Design the lining for a window hole in a hollow cabinet door. The cabinet holds dry nitrogen near room pressure. Screw holes in the door's edges lead to the room, so no gas may get into the hollow.

Datum: the window's centre, on the back face of the outer skin.
- Skin: 1.2 mm 304 sheet, opening 333 × 378 mm. A rubber glazing channel grips its edge.
- Liner: 1.2 mm 304 sheet, front face 27.6 mm behind the datum, opening 341 × 386 mm with 58 mm corner radii.
- Channel: behind the skin it has the liner opening's outline, and needs backing round its rim for 9.3 mm.
- The channel's front lip covers the polished skin out to 345 × 390 mm. Joining marks must stay under it.

The window is wiped with isopropanol and water. Paint and silicone are barred. We need 300 a year and have no press tools.

A gas-tight hollow and a clean front face decide this piece. It is a strip of 1.2 mm 304 sheet, 27.6 mm wide, laser cut and bent into a ring that is welded to skin and liner. It has the same thickness as both.

Inside it measures 341 × 386 mm with 58 mm corners, so it runs flush into the liner's opening and backs the rubber. Outside it is 343.4 × 388.4 mm. That is 0.8 mm within the lip's cover on every side, which hides the weld to the skin.

The edges are plain. A flange turned outward behind the skin would put weld marks beyond the lip, and one turned inward would take the 4 mm of skin that the rubber grips.

The strip's ends meet in the middle of the top side, about 112 mm from either corner, with a 0.2 mm gap for the closing weld. Corners this large can be bent in small steps on the brake, without a press tool.

The model, in CadQuery:

```python
"""Lower reveal."""

import cadquery as cq

T = 1.2
SEAM = 0.2
WINDOW_H = 390
DOOR_T = 30
WINDOW_W, WINDOW_R = 345, 60
REVEAL_INSET = 2  # the reveal backs the seal, whose front lip hides its weld


def window(inset, depth):
    return (
        cq.Workplane("XY")
        .rect(WINDOW_W - 2 * inset, WINDOW_H - 2 * inset)
        .extrude(depth)
        .edges("|Z")
        .fillet(WINDOW_R - inset)
    )


def make_reveal():
    depth = 2 * T - DOOR_T
    seam = cq.Workplane("XY").center(0, WINDOW_H / 2).rect(SEAM, 10).extrude(depth)
    return window(REVEAL_INSET - T, depth).cut(window(REVEAL_INSET, depth)).cut(seam)


result = make_reveal()
```
